A disinfectant tank with a mast in its middle is filled through two openings of 180 x 56 mm, centred 100 mm to either side of the mast. Two of these parts together cover the tank's top, 2,000 a year; they lie in a common recess, 280 mm square with 25 mm corner radii and 4 mm deep, round the mast's 126 mm collar. A person lifts one with a wet glove while the mast stays in place, and the tank has to breathe as it empties.

Each lid is half of the square, with a half-round cut-out for the collar, so it lifts out past the standing mast. It is moulded in PP, which resists the disinfectant. Without draft its upright walls would drag on the mould, so they lean 1 degree, opening toward the ribbed side. That takes 0.07 mm over the 4 mm height and narrows no gap; the gaps and the hole below are measured at the underside.

The outline stays 0.5 mm inside the recess and 0.75 mm off the collar. The two halves leave 0.6 mm between them.

The plate is 2.5 mm thick. Ribs 3 mm wide at the foot rise another 1.5 mm at a pitch of 14, and bring the lid level with the tank's top. They stiffen it across the filling opening with less plastic than a solid 4 mm plate. As they are wider than the plate is thick, they leave faint sink marks on the underside, which lies hidden in the recess and seals nothing. They run at 45 degrees, and the same part turned half round continues the pattern.

A 22 mm hole lies 110 mm from the centre, above the filling opening. A finger reaches through it to lift the lid, and it vents the tank.

The part in FreeCAD (millimetres):

```python
"""Tank lid. One of two halves that lie round the collar."""

import math

import FreeCAD as App
import Part
from FreeCAD import Vector

THIN = 2.5
LID_HALF = 140
LID_R = 25
LID_SINK = 4
RIB_PITCH = 14
FINGER_Y = 110
FINGER_D = 22
COLLAR_D = 126
LEAN = 0.0175  # upright walls open toward the ribs: mm per mm of height


def rounds(point, d, span, lean):
    """Round boss along z; d holds at the start of span."""
    height = span[1] - span[0]
    return Part.makeCone(d / 2, d / 2 + lean * height, height, Vector(point[0], point[1], span[0]))


half, r, plate = LID_HALF - 0.5, LID_R - 0.5, THIN


def lid_outline(inset, z):
    """The half square at height z, inset from the underside's edge."""
    x, y = half - inset, 0.3 + inset
    c = half - r  # centre of the corner rounding
    m = c + (r - inset) * math.sqrt(0.5)
    return Part.Wire([
        Part.LineSegment(Vector(-x, y, z), Vector(x, y, z)).toShape(),
        Part.LineSegment(Vector(x, y, z), Vector(x, c, z)).toShape(),
        Part.Arc(Vector(x, c, z), Vector(m, m, z), Vector(c, x, z)).toShape(),
        Part.LineSegment(Vector(c, x, z), Vector(-c, x, z)).toShape(),
        Part.Arc(Vector(-c, x, z), Vector(-m, m, z), Vector(-x, c, z)).toShape(),
        Part.LineSegment(Vector(-x, c, z), Vector(-x, y, z)).toShape(),
    ])


# between the ribs
top = plate + LID_SINK
low = (RIB_PITCH - 3) / 2
high = low + LID_SINK * LEAN
start = -1.5 * LID_HALF
strips = []
for i in range(-14, 15):
    y = i * RIB_PITCH
    section = Part.makePolygon([
        Vector(start, y - low, plate),
        Vector(start, y + low, plate),
        Vector(start, y + high, top),
        Vector(start, y - high, top),
        Vector(start, y - low, plate),
    ])
    strip = Part.Face(section).extrude(Vector(3 * LID_HALF, 0, 0))
    strip.rotate(Vector(0, 0, 0), Vector(0, 0, 1), 45)
    strips.append(strip)

field = Part.makeLoft([lid_outline(4, plate), lid_outline(4 - LID_SINK * LEAN, top)], True, True)
grooves = Part.makeCompound(strips).common(field)
grooves = grooves.cut(rounds((0, 0), COLLAR_D + 10, (plate, top), -LEAN))
grooves = grooves.cut(rounds((0, FINGER_Y), FINGER_D + 6, (plate, top), -LEAN))

lid = Part.makeLoft([lid_outline(0, 0), lid_outline(LID_SINK * LEAN, LID_SINK)], True, True)
lid = lid.cut(rounds((0, 0), COLLAR_D + 1.5, (0, LID_SINK), LEAN))
lid = lid.cut(rounds((0, FINGER_Y), FINGER_D, (0, LID_SINK), LEAN))  # finger hole and vent, over the filling hole
lid = lid.cut([groove for groove in grooves.Solids
               if min(groove.Faces, key=lambda f: f.CenterOfMass.z).Area > 60])

result = lid
Part.show(result)
```
